- Datum: axis of a vertical guide post; x rearward, y outward, z = 0 on the plate's underside; mm.
- A mower deck slides up and down on two such posts. This plate holds one post's bush on the frame.
- Bush: body 40 diameter, 59 long, hanging through the plate; flange 62 x 8 on top, four M5 screws on a 51 circle at 45 degrees.
- Foot: an upright plate 12 thick under the outer edge, x -40 to 84, y 23 to 35, top at z = 0.
- Worst load: 5,500 N fore and aft when the deck's corner hits a stump, acting 13.5 below z = 0.
- Needed left and right, 600 a year. Grass, dust, water.

The load acts below the plate, so it twists it as well as pushing it. With 8 mm thickness the lever to the plate's middle is 17.5 mm and the twist 96 N m. Across the bore 69 mm of metal is left, which gives about 65 N/mm² in shear. S235 is enough.

I laser-cut it flat. The outer edge follows the foot for its full 124 mm, so the weld is as long as it can be. From the foot's rear end the edge slants in to a nose that stands 42 mm from the axis, 11 mm beyond the bush's flange.

The hole is 40.4 mm, so the bush drops in freely and its screws hold it. Their four holes are tapped right through the 8 mm, after welding. With nothing on it that has a top or a bottom, the same plate turned over serves the other side.

The model, in CadQuery:

```python
"""Guide plate."""

import math
import cadquery as cq

PLATE = 8


def polar(length, degrees):
    return length * math.cos(math.radians(degrees)), length * math.sin(math.radians(degrees))


TUBE = 50
RAIL_Y = 537
RAIL_IN = RAIL_Y - TUBE / 2
POST_X = -48
POST_Y = 475
GUIDE_X = (-88, 36)
GUIDE_BUSH = (40, 59, 62, 8, 51)
GUIDE_FOOT_T, SHIM = 12, 2  # the shim is chosen to bring the bush over its post

GUIDE_SCREWS = [polar(GUIDE_BUSH[4] / 2, 45 + 90 * k) for k in range(4)]


def make_guide_plate():
    back, (front, rear) = RAIL_IN - SHIM - POST_Y, (x - POST_X for x in GUIDE_X)
    return (
        cq.Workplane("XY")
        .polyline([(front, back), (front, -42), (42, -42), (rear, back - GUIDE_FOOT_T), (rear, back)])
        .close()
        .extrude(PLATE)
        .edges("|Z")
        .edges("<Y")
        .fillet(12)
        .faces(">Z")
        .workplane(origin=(0, 0, 0))
        .hole(GUIDE_BUSH[0] + 0.4)
        .pushPoints(GUIDE_SCREWS)
        .hole(5)
    )


result = make_guide_plate()
```
